Maintenance staff look at a vehicle's drive wheel through a hatch in its lower side. Design the door for it.

- The opening is 342 wide and 192 high. At its left edge it has a notch for the hinge, 17 further out and 150 high, centred in the height. Measure from the notch's outer edge, at mid-height.
- The hinge pin is 9 in and 7 behind the outer face. The hinge's leaf is 66 high and 28 wide, starts at the pin and is welded to the door's back.
- The latch body is 24 × 82 under a 30 × 92 face, centred 304 across and 4 below the middle.
- A fixed stop reaches 10 behind the latch edge.
- The door lies flush, opens 90° outward and is worked by hand. The wheel is over 100 behind it.
- Make 120 a year, painted, for dry floors.

The notch decides the shape. The skin fills the main opening and carries a tongue, 146 high, that reaches left into the notch to take the hinge leaf. Tongue and skin are one laser-cut sheet of 2 mm DC01, so no joint lies between the hinge's seat and the rest of the door.

Upper and lower edges are folded in to a depth of 16 mm, to stiffen a panel 337 × 188. The folds begin 20 mm in, right of the notch, and the tongue stays flat where the leaf is welded.

The gaps are 2 mm at top, bottom and latch side and round the tongue, and 3 mm at the main opening's left edge. The latch hole is 24.5 × 82.5, half a millimetre over the body, and the latch's face covers it.

CAD program (build123d, mm):

```python
"""Wheel door."""

from build123d import *

SHEET, BEND_R = 2, 2
HATCH_H = 192
WHEEL_DOOR_W, TONGUE_W, TONGUE_H = 342, 17, 150
DOOR_GAP, DOOR_FLANGE = 2, 12
LATCH_BOX = (24, 82)
LOWER_LATCH_EDGE = 55
LOWER_LATCH_DROP = 4
CUT = Mode.SUBTRACT


def pad(points, depth, plane=Plane.XY, radius=0, mode=Mode.ADD):
    """A polygon, extruded along the plane's normal."""
    with BuildSketch(plane) as sketch:
        Polygon(*points, align=None)
        if radius:
            fillet(sketch.vertices(), radius)
    extrude(sketch.sketch, amount=depth, dir=plane.z_dir, mode=mode)


def slab(size, radius, depth, at=((0, 0),), plane=Plane.XY, mode=Mode.ADD):
    """Rounded rectangles, extruded."""
    with BuildSketch(plane) as sketch:
        with Locations(*at):
            RectangleRounded(*size, radius) if radius else Rectangle(*size)
    extrude(sketch.sketch, amount=depth, dir=plane.z_dir, mode=mode)


def bend(edge, length, angle=90, t=SHEET, r=BEND_R):
    """A bend at the x axis of a plane on the sheet's outer face, running on along its y. Gives the plane of the next flat."""
    axis = Axis(edge.from_local_coords((0, 0, -t - r)), -edge.x_dir)
    with BuildSketch(Plane(edge.origin, x_dir=edge.x_dir, z_dir=edge.y_dir)) as sketch:
        Rectangle(length, t, align=(Align.CENTER, Align.MIN))
    revolve(sketch.sketch, axis, angle)
    return Plane(edge.location * Pos(0, 0, -t - r) * Rot(-angle, 0, 0) * Pos(0, 0, t + r))


def flange(edge, root, tip, reach, t=SHEET):
    """The flat after a bend, root wide where it starts and tip wide where it ends."""
    pad([(-root / 2, 0), (root / 2, 0), (tip / 2, reach), (-tip / 2, reach)], -t, edge)
    return Plane(edge.from_local_coords((0, reach, 0)), x_dir=edge.x_dir, z_dir=edge.z_dir)


def door_pan(start, end, height, latch):
    """A skin with its upper and lower edges folded in, and the cut-out of the latch."""
    flat, width, middle = height / 2 - DOOR_GAP - BEND_R - SHEET, end - start - 2 * DOOR_GAP, (start + end) / 2
    slab((width, 2 * flat), 0, -SHEET, [(middle, 0)])
    for s in (-1, 1):
        inward = bend(Plane((middle, s * flat, 0), x_dir=(s, 0, 0), z_dir=(0, 0, 1)), width)
        flange(inward, width, width - 2 * DOOR_FLANGE, DOOR_FLANGE)
    slab([s + 0.5 for s in LATCH_BOX], 2, -SHEET, [latch], mode=CUT)


with BuildPart() as door:
    door_pan(TONGUE_W + 1, TONGUE_W + WHEEL_DOOR_W, HATCH_H, (TONGUE_W + WHEEL_DOOR_W - LOWER_LATCH_EDGE, -LOWER_LATCH_DROP))
    slab((2 * TONGUE_W, TONGUE_H - 2 * DOOR_GAP), 1, -SHEET, [(TONGUE_W + DOOR_GAP, 0)])

result = door.part
```
